- 800 a year, four to a machine.
- Gives each levelling foot of a 500 kg saw a firm thread under the frame's sill.
- Sill: a tube 50 mm wide, with 3 mm walls and 5 mm corner radii. Its flat underside is the datum, 50 mm above the floor. An 18 mm hole there, on the sill's middle line, lets the foot's stud rise inside.
- Foot: M16 stud, pitch 2 mm, on the hole's axis. The top of its hexagon is 28 mm below the datum. A lock nut, 24 mm across flats and 14.8 mm high, is tightened upward against this part.
- Load: 2,450 N, when the machine rocks on two feet.
- Room: 13 mm of height between sill and nut; 50 mm from the stud to the nearest end of the sill.
- Clean room floor, dry.

The sill's own 3 mm wall would give an M16 thread one and a half turns. A 10 mm plate gives five. Counting half of the thread's height as metal, 2,450 N on π × 16 × 5 = 251 mm² is 10 MPa, so mild steel S235 is enough.

Out of the 28 mm over the foot's hexagon, 10 mm of plate and 14.8 mm of nut leave 3.2 mm, by which the foot can still be screwed in to lower a corner.

The plate is 40 mm wide, exactly the flat between the sill's corner radii. It lies without rocking, and its long edges end 2 mm short of the side walls' inner faces, so the load reaches those walls with little bending of the thin underside. Along the sill it measures 70 mm, which gives two long weld seams.

The outline is laser cut, the hole tapped M16, and the plate powder coated after welding.

CAD program (FreeCAD, mm):

```python
"""Foot plate. z = 0 is its underside, on which the lock nut bears; its top, at z = 10, lies against the sill's underside, the brief's datum. y runs along the sill."""

import FreeCAD as App
import Part
from FreeCAD import Vector

foot_plate = 10

plate = Part.makeBox(40, 70, foot_plate, Vector(-20, -35, 0))
corners = [e for e in plate.Edges if e.BoundBox.ZLength > foot_plate / 2]
plate = plate.makeFillet(3, corners)

bore = Part.makeCylinder(16 / 2, foot_plate)

result = plate.cut(bore)
Part.show(result)
```
